- Closes the underside of an outdoor control cabinet and carries two 13 kg batteries.
- Datum: middle of the width (x) and outer face of the back wall (y), in mm. The walls form a channel 600 wide and 235 deep with 3.5 corner radii, open at the front. The floor is welded to their lower edge.
- Six M25 cable glands: (-220, 36), (-178, 36), (-136, 36), (-241, 76), (-199, 76), (-157, 76). One M25 vent: (-200, 150).
- A sounder with a 22 mm neck: (-155, 190).
- Battery straps, held by M4 screws from below: x = -5 and 196, each at y = 15.5 and 220.5.
- Rain and spray from below; glands, vent and sounder seal on flat washers, the M4 x 10 strap screws come without any.
- Ten a year.

The front edge has no wall above it to hang from, so the batteries load the floor mostly as a beam between the side walls. Their 255 N, set off-centre on a 600 mm span, give about 23 N m. On 235 mm of 3 mm sheet that is 65 MPa; 1.5 mm sheet would see four times as much, before any bump. So I use 3 mm DC01, flat and without bends.

The outline follows the walls exactly, 600 x 235 mm with 3.5 mm corners, so the weld runs along a flush edge. Seven holes of 25.4 mm take the glands and the vent, one of 22.5 mm the sounder, and four of 4.5 mm the strap screws. The closest gland holes are 42 mm apart, which leaves 5 mm between the corners of their 32 mm locknuts.

A laser cuts outline and holes in one go, and a flat sheet gives every washer an even seat. It is powder-coated after welding, together with the cabinet.

Under bare heads of the four strap screws, spray can creep up through the 4.5 mm holes. So each screw gets a bonded M4 sealing washer, 1 mm thick, under its head. Past washer, floor and the strap's 2 mm foot, the 10 mm screw still has 4 mm left for the strap's 3.5 mm weld nut.

CAD program (CadQuery, mm):

```python
"""Cabinet floor, drawn upside down: z = 0 is its inner face, and z points down."""

import cadquery as cq

CABINET_SIZE = 600
SHELL_DEPTH = 235
SHEET_T = 1.5
SHEET_R = 2
LID_T = 3
PANEL_HOLE = 22.5
GLANDS = {"export": (-220, 36), "mains": (-178, 36), "drives": (-136, 36), "signals": (-199, 76), "motor": (-157, 76), "leads": (-241, 76)}
BATTERY = (197, 170, 165)
BATTERY_X = (-5, 196)
BATTERY_Z = 118
STRAP_T = 2
STRAP_FOOT = 22
PAD_GAP = 4
STRAP_HALF = BATTERY[2] / 2 + PAD_GAP
STRAP_REACH = STRAP_HALF + STRAP_T + STRAP_FOOT
FLOOR_VENT = (-200, 150)
SOUNDER_AT = (-155, 190)

GLAND_HOLE = 25.4
STRAP_SCREWS = [(x, BATTERY_Z + s * (STRAP_REACH - 8)) for x in BATTERY_X for s in (-1, 1)]  # M4, each with a bonded sealing washer under its head

result = (
    cq.Workplane("XY")
    .box(CABINET_SIZE, SHELL_DEPTH, LID_T, centered=(True, False, False))
    .edges("|Z")
    .fillet(SHEET_R + SHEET_T)
    .faces(">Z")
    .workplane(origin=(0, 0, 0))
    .pushPoints([*GLANDS.values(), FLOOR_VENT])
    .hole(GLAND_HOLE)
    .pushPoints(STRAP_SCREWS)
    .hole(4.5)
    .pushPoints([SOUNDER_AT])
    .hole(PANEL_HOLE)
)
```
